The cap closes the outer end of a pedal's bore and clamps the outer ring of its thrust bearing. Distances run outward from that bearing's outer face, in mm.
- Bearing: 5 x 11 x 5; the outer ring's flat land lies between 9.2 and 11 diameter. The inner ring turns and must not be touched.
- Spindle tip with an M4 lock nut, 7 across flats, reaching 6.2.
- Body: M13 x 1 thread from 0 to 7.5, then a smooth 13.5 bore to the end face at 12.
- O-ring 11.6 x 1.2, sealing in the smooth bore.
- It holds the bearing when the shoe pushes the pedal toward the crank.
- Removed for service with a 6 mm hexagon key.
- Hose water, mud and rock strikes.
- Needed: 10,000 a year.

A round part with a thread and a groove is bar work, so the cap is turned from 6061-T6, broached for the key and anodised black.

Its nose is a ring with a 9.5 mm bore, so it presses on the outer ring's land and nothing else. The bore runs 7 mm deep and clears the spindle tip by 0.8 mm. About 4.5 mm of thread engages.

The O-ring sits in a groove 11.6 mm across. In the 13.5 mm mouth that leaves 0.95 mm for a 1.2 mm cord, a squeeze of about a fifth. The groove lies outside the thread, which therefore stays dry.

The key socket is 4.5 mm deep, with a pilot hole going 0.7 mm further for the broach's chips. A 1 mm web is left between the pilot and the spindle's room, so the cap is closed without a plug. A low dome, 1.2 mm high, gives rocks no edge to catch.

The part in CadQuery (millimetres):

```python
"""End cap.

The axis is z, which runs toward the crank. The bearing's outer face is at z = -14, and the brief's distances run from there toward -z.
"""

import math

import cadquery as cq

FACE = -26
BALL_Y = -14
CAP_HEAD_D = 13.3
CAP_DOME = 1.2
CAP_KEY = 6.1
CAP_KEY_DEPTH = 4.5
CAP_D = 13
CAP_THREAD = (-22.6, -17)
CAP_PILOT, CAP_PILOT_DEPTH, CAP_NOSE_D, CAP_ROOM_D, CAP_ROOM_L = 6.2, 5.2, 11.6, 9.5, 7
ORING_BORE = 11.6
ORING_Y = -24.2
ORING_GROOVE = 1.5

head, r, nose, top = CAP_HEAD_D / 2, CAP_D / 2, CAP_NOSE_D / 2, FACE - CAP_DOME
groove = (ORING_Y - ORING_GROOVE / 2, ORING_Y + ORING_GROOVE / 2)
side = [
    (head, FACE), (head, groove[0]), (ORING_BORE / 2, groove[0]), (ORING_BORE / 2, groove[1]), (r, groove[1]),
    (r, CAP_THREAD[1]), (nose, CAP_THREAD[1] + r - nose), (nose, BALL_Y), (CAP_ROOM_D / 2, BALL_Y),
    (CAP_ROOM_D / 2, BALL_Y - CAP_ROOM_L), (0, BALL_Y - CAP_ROOM_L), (0, top + CAP_PILOT_DEPTH),
    (CAP_PILOT / 2, top + CAP_PILOT_DEPTH), (CAP_PILOT / 2, top + 0.5), (CAP_PILOT / 2 + 0.5, top),
]
cap = (
    cq.Workplane("XZ")
    .polyline(side)
    .radiusArc(side[0], -CAP_D)
    .close()
    .revolve(360, (0, 0), (0, 1))
)
key = (
    cq.Workplane("XY", origin=(0, 0, top))
    .polygon(6, CAP_KEY / math.cos(math.pi / 6))
    .extrude(CAP_KEY_DEPTH)
)

result = cap.cut(key)
```
